One key serves two switches, 10 mm apart, on a toy's remote; there are two such keys in a remote and 200,000 a year. With z = 0 at the switch tops, the case's face lies between z = 10.1 and 11.5 and has a slot 17.1 mm long and 7.1 mm wide with round ends, centred on the switches. Each switch moves 0.2 mm and must not be held down at rest. Either end may be pressed, with up to 20 N, and the thumb should feel two separate buttons. On one side a neighbouring key's flange comes within 5.4 mm of the slot's long centreline. The key goes in from behind and must not fall out.

Two loose buttons would each need a flange and an assembly step, so one slot-shaped body, 16.6 x 6.6 mm, carries both. It ends flush with the case at z = 11.5. Above it stand two separate round caps, 1.6 mm high at their edges, which the thumb can tell apart.

The flange is 1 mm wider all round and 1.1 mm thick. It keeps the key in the case, and its half width of 4.3 mm leaves 1.1 mm to the neighbour. It rests 0.35 mm under the face, so the switches carry no preload and the key can rock a little.

Under each cap a 2 mm pin reaches its switch; 20 N on one pin is 6.4 MPa. The caps are cored round the pins so that they don't sink. Left solid, the bridge between them is 2.85 mm thick beside walls of about 1.1 mm, and its face sinks. So it has a pocket from below, 4.4 mm across the key, 3.4 mm along it and 1.65 mm deep, which leaves 1.2 mm over it and 1.1 mm to each core. ABS, injection moulded, parted under the flange.

The model, in CadQuery:

```python
"""Twin key. Here the switch tops lie at z = 0.5, so every height is 0.5 mm more than in the brief."""

import math
import cadquery as cq

CASE_WALL = 1.4
FACE = 12
KEY_TOP = 13.6
KEY_FLANGE = 1.1
KEY_PLAY, KEY_STEM = 0.35, 2  # the key does not rest on its switches with force, and it can rock
TWIN_PITCH = 10
TWIN_D = 6.6
RADIO_Z, RADIO_T = -3.2, 1.2
RADIO_TOP = RADIO_Z + RADIO_T
TACT_HIGH = 2.5


def tan(degrees):
    return math.tan(math.radians(degrees))


def pegs(spots, d, tip, root, draft=0.6):
    """Round bosses or holes along z, d across at the tip and wider toward the root."""
    wide = d + 2 * abs(tip - root) * tan(draft)
    low, high = (d, wide) if tip < root else (wide, d)
    peg = cq.Solid.makeCone(low / 2, high / 2, abs(tip - root), cq.Vector(0, 0, min(tip, root)))
    return cq.Workplane("XY").pushPoints(spots).eachpoint(lambda loc: peg.moved(loc))


def turned(points, x=0.0, y=0.0):
    """A body of revolution about a vertical axis, from (radius, z) points."""
    body = cq.Workplane("XZ").polyline(points).close().revolve(360, (0, 0, 0), (0, 1, 0))
    return body.translate((x, y, 0))


UNDER_FACE = FACE - CASE_WALL
KEY_FOOT, KEY_REST = RADIO_TOP + TACT_HIGH, UNDER_FACE - KEY_PLAY

ends, top = [(0, TWIN_PITCH / 2), (0, -TWIN_PITCH / 2)], KEY_REST
part = (
    cq.Workplane("XY", origin=(0, 0, top - KEY_FLANGE))
    .slot2D(TWIN_PITCH + TWIN_D + 2, TWIN_D + 2, 90)
    .extrude(KEY_FLANGE)
)
part = part.union(
    cq.Workplane("XY", origin=(0, 0, top))
    .slot2D(TWIN_PITCH + TWIN_D, TWIN_D, 90)
    .extrude(FACE - top)
)
for spot in ends:
    part = part.union(turned([(0, top), (TWIN_D / 2 - 0.1, top), (TWIN_D / 2 - 0.2, KEY_TOP - 0.5), (TWIN_D / 2 - 0.8, KEY_TOP), (0, KEY_TOP + 0.2)], *spot))
part = part.cut(pegs(ends, TWIN_D - 2.4, KEY_TOP - 1.1, top - 2, draft=1))
# pocket under the bridge, which leaves 1.2 mm below its face
part = part.cut(
    cq.Workplane("XY", origin=(0, 0, top - KEY_FLANGE))
    .rect(TWIN_D - 2.2, TWIN_PITCH - TWIN_D)
    .extrude(FACE - 1.2 - (top - KEY_FLANGE), taper=1)
)
part = part.union(pegs(ends, KEY_STEM, KEY_FOOT, KEY_TOP - 0.6))

result = part
```
